I need a part that carries a motor driver board on the inside of a robot's steel side wall and leads its heat into that wall. There are two boards per robot, so 600 a year.

Datum: the board's centre, y up. The board is 124 x 80 mm, with M3 holes at x ±57, y ±35, and stands 3 mm off your part. It drives two motors at 7 A each. Its hot transistors press on a soft thermal pad, 104 x 12 mm, centred at y −4. Live solder pins stick out of the board's back in two areas: 100 x 32 mm centred at y 20.5, and 56 x 19 mm centred at y −27. They must not touch metal.

The wall is 1.5 mm thick. Two M5 screws come through it from outside at x ±38, y −19, and nobody can hold a nut inside.

Heat has to spread from a narrow pad into thin steel, so the part is a 6 mm plate of 6061, a good conductor, cut by laser. It measures 132 x 88 mm, 4 mm beyond the board on every side.

Two windows, 104 x 35 and 60 x 22 mm, keep metal away from the live pins. The 19 mm bar between them lies under the thermal pad and joins the rim at both ends. What remains touches the wall over about 6,600 mm², five times the pad's area.

The thickness also serves the threads. All six are tapped straight into the plate: four M3 for the board and two M5 for the wall screws, which get about seven turns. No nuts are needed inside. The M5 holes stand 5.5 mm clear of the lower window.

The model, in CadQuery:

```python
"""Heat plate."""

import cadquery as cq

WALL_SCREW_SPAN = 76
WALL_SCREW_Z = 126
BOARD_MARGIN = 5
DRIVER_SIZE = (124, 80)
DRIVER_Z = 145
HEAT_PLATE = (132, 88)
HEAT_PLATE_T = 6
HEAT_PLATE_WINDOWS = [((104, 35), 20.5), ((60, 22), -27)]  # size and y: every pin that passes through the board stands in one


def board_holes(size, more=()):
    return [(x * (size[0] / 2 - BOARD_MARGIN), y * (size[1] / 2 - BOARD_MARGIN)) for x in (-1, 1) for y in (-1, 1)] + list(more)


HEAT_PLATE_SCREWS = [(side * WALL_SCREW_SPAN / 2, WALL_SCREW_Z - DRIVER_Z) for side in (-1, 1)]

plate = cq.Workplane("XY").box(*HEAT_PLATE, HEAT_PLATE_T, centered=(True, True, False)).edges("|Z").fillet(4)
for size, y in HEAT_PLATE_WINDOWS:
    window = cq.Workplane("XY").box(*size, HEAT_PLATE_T, centered=(True, True, False)).edges("|Z").fillet(2)
    plate = plate.cut(window.translate((0, y, 0)))

plate = (
    plate.faces(">Z")
    .workplane(origin=(0, 0, 0))
    .pushPoints(board_holes(DRIVER_SIZE))
    .hole(3)  # M3
    .faces(">Z")
    .workplane(origin=(0, 0, 0))
    .pushPoints(HEAT_PLATE_SCREWS)
    .hole(5)  # M5
)

result = plate
```
